Two of these, set end to end, make the bar on which an empty drink can rides above a toy robot's gearbox, so 200,000 are needed a year. Measured in millimetres from the robot's middle at the gearbox's top face (x outward, y to the rear, z up), the gearbox offers a socket from x 1 to 9, 13 wide and 5.1 deep; at z 8 the bar carries the can's 52 standing ring, centred 2.5 off the bar's centre line, and an upright whose 5 long plug, 6.9 by 13, comes down between x 34.8 and 41.7. Cranks 17.2 across turn about an axis at z -15.5 and legs swing beyond x 44; the can weighs 15 g, but a child pushes the upright home with up to 50 N and later pulls everything apart.

One shape that works at both ends saves a mould: the second half is the first turned round.

It is an ABS trough with 1.3 mm walls, open at the top and 15.6 mm wide, and the can's ring stands on its two rims. Moulding draws it straight up and down; only two pegs on the side need a slide. These pegs and three small ribs underneath complete the shape.

The hollow plug measures 8.03 x 13.03 mm and grips over its last 2.9 mm. Above that it has draft. The socket for the upright is made the same way, 5.1 mm deep.

The thumb is the hard load. With the bar held by its plug alone, 50 N × 29 mm on the trough's section modulus of 40 mm³ gives 36 MPa, close to what ABS stands. The child must therefore support the bar from below while pressing in the upright.

The model, in build123d:

```python
"""Cradle half. The left half; the right one is the same piece turned round."""

import math
from build123d import *

WALL = 1.3
DRAFT = 0.6
PLUG_PRESS = 0.03
LAND = 2.9
LEAD = 0.3  # lead-in chamfer
CRADLE_X, CRADLE_Y, CRADLE_H = 43, 7.8, 8
PLUG_X, PLUG_Y, PLUG_L = (1, 9), 6.5, 5
PLUG_HALF = PLUG_Y + PLUG_PRESS / 2
UPRIGHT_X = 33.5
SOCKET_X = (UPRIGHT_X + WALL, CRADLE_X - WALL)


def level(z):
    return Plane.XY.offset(z)


def front(y):
    """Sketches in (x, z); a positive height runs forward."""
    return Plane.XZ.offset(-y)


def box_points(us, vs):
    return [(us[0], vs[0]), (us[1], vs[0]), (us[1], vs[1]), (us[0], vs[1])]


def pad(plane, points, height, draft=0.0, mode=Mode.ADD, round_off=None):
    """Extrudes an outline along the plane's normal. round_off: {corner: radius}."""
    points = [Vector(p) for p in points]
    anticlockwise = sum(a.cross(b).Z for a, b in zip(points, points[1:] + points[:1])) > 0
    with BuildSketch() as outline:
        Polygon(*(points if anticlockwise else points[::-1]), align=None)
        for corner, radius in (round_off or {}).items():
            fillet(outline.vertices().sort_by_distance(points[corner])[0], radius)
    return extrude(plane * outline.sketch, height, dir=plane.z_dir, taper=draft, mode=mode)


def pocket(plane, points, depth, draft=0.0, round_off=None):
    return pad(plane, points, depth, draft, Mode.SUBTRACT, round_off)


def post(plane, at, d, height, draft=0.0, lead=0.0, mode=Mode.ADD):
    """A round boss; lead chamfers its free end."""
    tip = d / 2 - abs(height) * math.tan(math.radians(draft))
    end = [(tip, height - math.copysign(lead, height)), (tip - lead, height)] if lead else [(tip, height)]
    return spin(plane, at, [(0, 0), (d / 2, 0), *end, (0, height)], mode)


def spin(plane, at, points, mode=Mode.ADD):
    """Revolves (radius, height) points about the plane's normal through at."""
    origin = plane.from_local_coords(Vector(at))
    with BuildSketch(Plane(origin, plane.x_dir, -plane.y_dir)) as section:
        Polygon(*points, align=None)
    return revolve(section.sketch, Axis(origin, plane.z_dir), mode=mode)


def mouth(plane, us, vs, way):
    """The lead-in of a square socket that opens in the plane and runs along way x its normal."""
    (u0, u1), (v0, v1) = sorted(us), sorted(vs)
    pocket(plane, box_points((u0 - LEAD, u1 + LEAD), (v0 - LEAD, v1 + LEAD)), way * (LEAD + 0.1), 45)


def seat(z, xs, ys, depth, mode):
    """A plug or socket that runs down from z: drafted at first, then straight where it grips."""
    flare = (depth - LAND) * math.tan(math.radians(DRAFT))
    xs, ys = sorted(xs), sorted(ys)
    pad(level(z), box_points((xs[0] - flare, xs[1] + flare), (ys[0] - flare, ys[1] + flare)), LAND - depth, DRAFT, mode)
    pad(level(z + LAND - depth), box_points(xs, ys), -LAND, mode=mode)
    if mode == Mode.SUBTRACT:
        mouth(level(z), xs, ys, -1)


CRADLE_TROUGH = box_points((WALL, UPRIGHT_X), (-PLUG_Y, PLUG_Y))
CRADLE_PEGS = [((36.7, 4.4), 4.6), ((18.3, 4.4), 3)]

with BuildPart() as piece:
    pad(level(CRADLE_H), box_points((0, CRADLE_X), (-CRADLE_Y, CRADLE_Y)), -CRADLE_H, DRAFT)
    seat(0, (PLUG_X[0] - PLUG_PRESS / 2, PLUG_X[1] + PLUG_PRESS / 2), (-PLUG_HALF, PLUG_HALF), PLUG_L, Mode.ADD)
    chamfer(piece.faces().sort_by(Axis.Z)[0].edges(), LEAD)
    pocket(level(CRADLE_H), CRADLE_TROUGH, WALL - CRADLE_H, DRAFT)
    pocket(level(WALL), box_points((PLUG_X[0] + WALL, PLUG_X[1] - WALL), (WALL - PLUG_Y, PLUG_Y - WALL)), -PLUG_L, DRAFT)
    seat(CRADLE_H, SOCKET_X, (-PLUG_Y, PLUG_Y), PLUG_L + 0.1, Mode.SUBTRACT)
    pocket(level(CRADLE_H - PLUG_L), box_points((SOCKET_X[0] + 0.2, SOCKET_X[1] - 0.2), (0.2 - PLUG_Y, PLUG_Y - 0.2)), WALL + PLUG_L - CRADLE_H, 2 * DRAFT)
    for x, w, h in ((13.9, 1.6, 4), (24.4, 1.1, 1.6), (26.7, 1.1, 1.6)):
        pad(level(0), box_points((x, x + w), (0.3 - CRADLE_Y, CRADLE_Y - 0.3)), -h, DRAFT)
    for place, d in CRADLE_PEGS:
        post(front(CRADLE_Y - 0.3), place, d, -2.3, lead=LEAD)

result = piece.part
```
